- Carries a magnetic encoder ring on a robot motor's brake hub and shields the encoders from the brake coil's field.
- Datum: rear face of the hub; distances to the rear.
- Hub: 36 mm across, with a 26.99 mm bore for the press fit of a 27 mm bearing, and two M2 threads on a 31 mm circle, opposite each other. The bearing in it ends 2.2 mm in front of the datum.
- Encoder ring: 41 x 55 x 2, its front face at 2.5 mm.
- A second ring, 34.5 mm across, turns separately at 2.5 to 4.5 mm, on a 20 mm shaft through the middle.
- The brake ends 0.5 mm in front of the datum. Sensor chips begin 5 mm behind it.
- Speed 4,000 rpm.
- 120 a year, two to a robot.

Shielding decides the material: aluminium would let the coil's field through, so I turn the carrier from 42CrMo4 and blacken it. The disc is 57 mm across and lies under both rings.

A spigot 2 mm high fits the hub's bearing bore with 0.03 mm of play, which centres the encoder ring at 4,000 rpm. It stops 0.2 mm short of the bearing and so keeps it from creeping out.

The middle is 2 mm thick. That leaves 0.5 mm under the second ring, which turns at another speed, so the two M2 screws are countersunk. Farther out the disc steps up to 2.5 mm as a seat for the encoder ring. A rim 1 mm high round it centres the ring for bonding. The 24 mm bore leaves 2 mm round the shaft.

CAD program (CadQuery, mm):

```python
"""Large ring carrier. z runs to the rear, and the hub's rear face, the datum, lies at z = 133.5."""

import cadquery as cq

CLEARANCE = 2.4  # for the M2 hub bolts
COUNTERSINK = 2.3  # times the thread, for ISO 10642
SLIP = 0.04
BOND = 0.06
SPIGOT = 2
CARRIER = 2
CHAMFER = 0.3

tail = 27
inside, outside = 41, 55  # the motor's encoder ring
z_hub = 133.5
z_rings = z_hub + CARRIER + 0.5
hub_circle = tail + 4

# Carries the motor's encoder ring on the brake hub, and screens both rings from the brake's coil.
bore, pilot = (tail - 3) / 2, (tail - SLIP) / 2
seat, rim = (outside + BOND) / 2, (outside + 2) / 2
recess = (inside + 1) / 2

carrier = (
    cq.Workplane("XZ")
    .polyline([
        (bore, z_hub - SPIGOT),
        (pilot - CHAMFER, z_hub - SPIGOT),
        (pilot, z_hub - SPIGOT + CHAMFER),
        (pilot, z_hub),
        (rim, z_hub),
        (rim, z_rings + 1),
        (seat + CHAMFER, z_rings + 1),
        (seat, z_rings + 1 - CHAMFER),
        (seat, z_rings),
        (recess, z_rings),
        (recess, z_hub + CARRIER),
        (bore, z_hub + CARRIER),
    ])
    .close()
    .revolve(360, (0, 0), (0, 1))
)

# Countersunk holes for the hub bolts
result = (
    carrier
    .copyWorkplane(cq.Workplane("XY", origin=(0, 0, z_hub + CARRIER)))
    .polarArray(hub_circle / 2, 90, 360, 2)
    .cskHole(CLEARANCE, COUNTERSINK * 2, 90)
)
```
